When a pool cleaner's pump stops, the dirt in its tray must not fall back out through the suction inlets. Each of the two inlets needs this valve, 120,000 a year in all. With x measured from the pump's axis, the inlet is an upright chimney open from x 58 to 76 and 100 mm long, with a flat rim 2.5 mm wide. Behind it, at x 83, a strip 8 mm wide clamps the part; the strip stands 1.3 mm above the rim's level on three collars 5.4 mm across, at 0 and ±42 mm along the chimney. About 2 m³/h passes upward through each inlet, at only 0.3 m/s, and should lift the valve, up to 70° at most. Leaves, sand and chlorinated water at up to 35 °C go through.

The flow is gentle: at 0.3 m/s its dynamic pressure is about 45 Pa. The valve must be light in water and bend easily, so I make leaf, hinge and clamped edge as one silicone pressing. No pin is left for sand to jam.

The sheet is 1.6 mm thick and 106 mm long, which overlaps the chimney's opening by 3 mm at each end. A groove just behind the opening thins it to 0.7 mm, and it bends there. Five ribs 1.2 mm high run across the leaf so that it lifts as a plate and doesn't sag into the inlet.

The tail has three 5.6 mm holes that fit over the collars and locate it. Since the strip stands 1.3 mm up, it squeezes the tail by 0.3 mm however hard the screws are driven. How far the flow lifts the leaf has to be tested.

The part in CadQuery (millimetres):

```python
"""Inlet flap. On its seat at z = 0, with the thin hinge along y at x = 0, which is 77.3 from the pump's axis; the ribbed leaf lies toward -x."""

import math
import cadquery as cq

WALL = 3
INLET = (58, 76, -50, 50)
INLET_HINGE_X = 77.3
INLET_FLAP_T = 1.6
STRIP_X = 83
STRIP_SCREWS = (-42, 0, 42)
STRIP_COLLAR = (5.4, 1.3)

tip, tail, half = INLET[0] - WALL - INLET_HINGE_X, STRIP_X + 4.5 - INLET_HINGE_X, INLET[3] + 3

flap = (
    cq.Workplane("XY")
    .box(tail - tip, 2 * half, INLET_FLAP_T, centered=(False, True, False))
    .translate((tip, 0, 0))
    .edges("|Z").edges("<X").fillet(7)
    .edges("|Z").edges(">X").fillet(1)
)

# Hinge groove, leaving 0.7 of thickness
groove_bottom = 1.5 - (INLET_FLAP_T - 0.7) * math.tan(math.radians(35))
groove = (
    cq.Workplane("XZ")
    .polyline([(-groove_bottom, 0.7), (groove_bottom, 0.7), (1.5, INLET_FLAP_T), (-1.5, INLET_FLAP_T)])
    .close()
    .extrude(60, both=True)
)

# Ribs on the leaf
rib_start, rib_end = tip + 2, -3.5
ribs = (
    cq.Workplane("XY", origin=((rib_start + rib_end) / 2, 0, INLET_FLAP_T))
    .rarray(1, 20, 1, 5)
    .rect(rib_end - rib_start, 1.6)
    .extrude(1.2, taper=5)
)

# Holes for the strip's screw collars
holes = (
    cq.Workplane("XY")
    .pushPoints([(STRIP_X - INLET_HINGE_X, y) for y in STRIP_SCREWS])
    .circle(STRIP_COLLAR[0] / 2 + 0.1)
    .extrude(INLET_FLAP_T)
)

result = flap.cut(groove).union(ribs).cut(holes)
```
